Three screws clamp a glass-fibre spring plate up against an adapter in a prosthetic foot. Their heads would dig into the laminate, so we need a part between heads and laminate.

Positions are from the point where the leg's axis meets the laminate's top face, x along the laminate to the heel. The laminate has these holes:

- 8.4 mm at (28, 0), for an M8 button head, 14 mm across, tightened to about 12.5 kN
- 6.4 mm at (14.5, ±12.5), for M6 button heads, 10.5 mm across, about 8.3 kN each
- 4.1 mm at (24.5, ±15), for 4 mm dowels that come down from the adapter and must also locate this part

A foam heel block is glued over it. That leaves room from x = 0 to 44, 48 mm wide and 4 mm deep, with rear corners of R22. The screw heads have pockets of their own in the block. Sweat can creep in. 1,000 a year.

Under its own head the M8 screw would press on about 98 mm² of laminate, or 127 MPa. A plate from x = 6 to 38 and 42 mm wide has about 1,110 mm² after its holes and corners. All three screws together, 29 kN, then average 26 MPa.

I choose stainless 304 because of the sweat, in 3 mm sheet. The outline and holes are laser-cut, and tumbling takes off any edge that could mark the fibres.

Each hole is 0.2 mm wider than the one in the laminate, so the plate drops over the dowels without forcing the screws sideways. The dowel holes are countersunk on the laminate's side and the screw holes on the heads' side, each where its pin or screw enters. Corners are R6 in front and R12 at the rear.

The part in FreeCAD (millimetres):

```python
"""Backing plate, from z = 0 on the heads' side to z = 3 on the laminate's. Its holes are led in from where screws and dowels enter."""

import FreeCAD as App
import Part
from FreeCAD import Vector

SCREW_X = 28
SCREW_HOLE = 8.4
SIDE_X = 14.5
SIDE_Y = 12.5
SIDE_HOLE = 6.4
DOWEL_X = 24.5
DOWEL_Y = 15
DOWEL_HOLE = 4.1
LEAD_IN = 0.4
PLATE_FRONT, PLATE_REAR, PLATE_W, PLATE_T, PLATE_RS = 6, 38, 42, 3, (6, 12)
PLATE_PLAY = 0.2  # its holes are this much wider than the laminate's
SCREW_AT, SIDES_AT, DOWELS_AT = [(SCREW_X, 0)], [(SIDE_X, y) for y in (-SIDE_Y, SIDE_Y)], [(DOWEL_X, y) for y in (-DOWEL_Y, DOWEL_Y)]
KEEL_HOLES = [(SCREW_HOLE, SCREW_AT), (SIDE_HOLE, SIDES_AT), (DOWEL_HOLE, DOWELS_AT)]


plate = Part.makeBox(PLATE_REAR - PLATE_FRONT, PLATE_W, PLATE_T, Vector(PLATE_FRONT, -PLATE_W / 2, 0))
for x, radius in zip((PLATE_FRONT, PLATE_REAR), PLATE_RS):
    corners = [e for e in plate.Edges
               if e.BoundBox.ZLength > PLATE_T / 2
               and abs(e.CenterOfMass.x - x) < 0.01
               and abs(abs(e.CenterOfMass.y) - PLATE_W / 2) < 0.01]
    plate = plate.makeFillet(radius, corners)

for d, places in KEEL_HOLES:
    r = (d + PLATE_PLAY) / 2
    z, direction = (PLATE_T, Vector(0, 0, -1)) if d == DOWEL_HOLE else (0, Vector(0, 0, 1))
    for x, y in places:
        entry = Vector(x, y, z)
        plate = plate.cut(Part.makeCylinder(r, PLATE_T, entry, direction))
        plate = plate.cut(Part.makeCone(r + LEAD_IN, 0, r + LEAD_IN, entry, direction))

result = plate
Part.show(result)
```
